Squeezing a strapping tool's main lever by 28 degrees has to turn the gripper's 12 mm shaft by nearly 60 degrees, through this arm and a roller 12 mm across and 7.5 mm wide on a 4 mm pin. The main lever pivots 47 mm ahead of the shaft at the same height; its straight underside lies 9 mm above a line through that pivot and stands at 36 degrees before the squeeze. Along the shaft, from the middle of the body, the arm may sit on it only between -11.3 and -3.8 mm, while the roller runs at -2.5 mm. The roller is pushed with up to 520 N, a 4 mm cross pin joins arm and shaft, and a torsion spring beside the arm pushes it back with up to 1.8 Nm. Yearly need: 20,000.

With 46 mm from shaft to roller, the arm swings from 78 to 20 degrees during the squeeze, which turns the shaft by 58.

The hub has only a narrow place on the shaft and the roller runs nearer the middle, so the arm is cranked sideways. It ends in a fork 14 mm wide with cheeks of about 3 mm, which support the roller's pin on both sides; the pin is a press fit. At the start of the squeeze 520 N gives about 18 Nm, and the cross pin carries it with 1.5 kN at each side of the shaft.

A 4 mm peg, 17.5 mm from the axis, takes the spring's tail. Crank, fork and peg point in different directions, which suits investment casting; in 42CrMo4 only the holes are left to drill and ream. The finish is blackened.

The model, in FreeCAD:

```python
"""Release lever."""

from math import acos, atan2, copysign, cos, degrees, hypot, radians, sin

import FreeCAD as App
import Part
from FreeCAD import Vector


def polar(r, angle, about=(0, 0)):
    return about[0] + r * cos(radians(angle)), about[1] + r * sin(radians(angle))


PIN_D = 4
PIN_TIGHT = 0.02
LEG_D = 12
RELEASE_L, RELEASE_R, RELEASE_TIP, RELEASE_SIDES, FORK_SIDES = 46, 10, 4.5, (-10.8, -3.9), (-9.5, 4.5)
ROLLER_D, ROLLER_W, ROLLER_Z = 12, 7.5, sum(FORK_SIDES) / 2
CROSS_PIN_ANGLE = 68
CROSS_PIN_Z = sum(RELEASE_SIDES) / 2
PEG_X, PEG_D, PEG_END = 17.5, 4, 0.5


def belt(*wheels):
    """The outline of a belt that runs anticlockwise round (x, y, r): r = 0 is a corner, r < 0 a hollow."""
    next_wheels = wheels[1:] + wheels[:1]
    runs = []
    for a, b in zip(wheels, next_wheels):
        side = degrees(atan2(b[1] - a[1], b[0] - a[0]) - acos((a[2] - b[2]) / hypot(b[0] - a[0], b[1] - a[1])))
        runs.append((polar(a[2], side, a), polar(b[2], side, b), side))
    edges = []
    for (start, end, side), (onward, _, next_side), wheel in zip(runs, runs[1:] + runs[:1], next_wheels):
        edges.append(Part.LineSegment(Vector(*start, 0), Vector(*end, 0)).toShape())
        if hypot(onward[0] - end[0], onward[1] - end[1]) > 1e-6:
            # Anticlockwise round a wheel, clockwise round a hollow
            turn = (next_side - side) % copysign(360, wheel[2])
            middle = polar(wheel[2], side + turn / 2, wheel)
            edges.append(Part.Arc(Vector(*end, 0), Vector(*middle, 0), Vector(*onward, 0)).toShape())
    return Part.Face(Part.Wire(edges))


arm = belt(
    (0, 0, RELEASE_R), (RELEASE_L, 0, RELEASE_TIP),
).translated(Vector(0, 0, -12)).extrude(Vector(0, 0, 24))

# Cranked toward the middle of the main lever, and forked for the roller
(far, near), (fork_far, fork_near) = RELEASE_SIDES, FORK_SIDES
crank = belt(
    (-12, far, 0), (27, far + 3, 3), (36, fork_far - 3, -3), (52, fork_far, 0),
    (52, fork_near, 0), (36, fork_near - 3, 3), (27.5, near + 3, -3), (-12, near, 0),
).rotated(Vector(0, 0, 0), Vector(1, 0, 0), 90).translated(Vector(0, 12, 0)).extrude(Vector(0, -24, 0))
arm = arm.common(crank)
arm = arm.makeFillet(0.8, [e for e in arm.Edges if e.BoundBox.XLength > 0.1])

fork_slot = Part.makeBox(
    20, 20, ROLLER_W + 0.6,
    Vector(RELEASE_L - ROLLER_D / 2 - 1, -10, ROLLER_Z - (ROLLER_W + 0.6) / 2),
)
peg = Part.makeCylinder(PEG_D / 2, PEG_END - RELEASE_SIDES[1], Vector(PEG_X, 0, RELEASE_SIDES[1]))
arm = arm.cut(fork_slot).fuse(peg)

leg_hole = Part.makeCylinder(LEG_D / 2, 24, Vector(0, 0, -12))
pin_hole = Part.makeCylinder((PIN_D - PIN_TIGHT) / 2, 24, Vector(RELEASE_L, 0, -12))
cross_pin_hole = Part.makeCylinder(
    PIN_D / 2, 3 * RELEASE_R,
    Vector(*polar(-1.5 * RELEASE_R, CROSS_PIN_ANGLE), CROSS_PIN_Z),
    Vector(*polar(1, CROSS_PIN_ANGLE), 0),
)

result = arm.cut(leg_hole).cut(pin_hole).cut(cross_pin_hole)
Part.show(result)
```
